The fixed hub of a flooded thruster, 40 mm across, needs a tail that smooths the outflow, covers the shaft's end and keeps sea water moving over the thrust bearing. Taking the hub's rear face as zero, the bearing's flange is 1 mm thick, a shaft collar 10 mm across turns from 1.3 to 7.3 mm, and the shaft ends at 8.5 mm; the hub has pilot holes for 2.9 mm tapping screws 13 mm either side of the axis, and the tail must end within 14 mm. An underwater drone has eight thrusters, which makes 320 tails a year.

The load is only water flow, so the shape follows from flow and clearance. Powder-printed PA12 gives the rounded body and its crossing water passages in one step.

The outside is half an ellipsoid, 40 mm across at the hub and 13.5 mm long, within the 14 mm allowed. Inside, a 15 mm bore, 10 mm deep, leaves 2.5 mm round the turning collar and 1.5 mm beyond the shaft.

Water enters through 4 mm holes in both sides. They are centred 3 mm behind the hub's face, so they open beside the collar, just behind the bearing's flange. It leaves by a 4 mm hole at the tip.

The two screw heads sit in 6.4 mm pockets with 3 mm of material under them. A 2.3 mm wall remains between each pocket and the bore.

The part in build123d (millimetres):

```python
"""Tail cone."""

from build123d import *

HUB_D = 40
TAIL_W = 62
BASE_W = 38.5
BASE_THICK = 10
FLUSH_D = 4
ROTOR_W = 12
SHAFT_LENGTH = 45
COLLAR_D = 10
TAIL_SCREW_R = 13
CAP_SEAT = 3
BACK_W = BASE_W + BASE_THICK
CLEAR = {2.5: 2.9, 3: 3.4, 4: 4.5, 5: 5.5, 6: 6.6}
ON_Z = (Align.CENTER, Align.CENTER, Align.MIN)

with BuildPart() as cone:
    with BuildSketch(Plane.XZ):
        Ellipse(HUB_D / 2, TAIL_W - BACK_W)
        Rectangle(HUB_D, HUB_D, align=Align.MIN, mode=Mode.INTERSECT)
    revolve(axis=Axis.Z)
    Cylinder(COLLAR_D / 2 + 2.5, ROTOR_W + SHAFT_LENGTH - BACK_W + 1.5, align=ON_Z, mode=Mode.SUBTRACT)
    with Locations([(0, s * TAIL_SCREW_R, CAP_SEAT + 15) for s in (1, -1)]):
        CounterBoreHole(CLEAR[3] / 2, 3.2, 15)
    # The jet enters at both sides, flushes the thrust bearing, and leaves at the tip
    with Locations((0, 0, FLUSH_D / 2 + 1)):
        Cylinder(FLUSH_D / 2, HUB_D + 2, rotation=(0, 90, 0), mode=Mode.SUBTRACT)
    Hole(FLUSH_D / 2)

result = cone.part
```
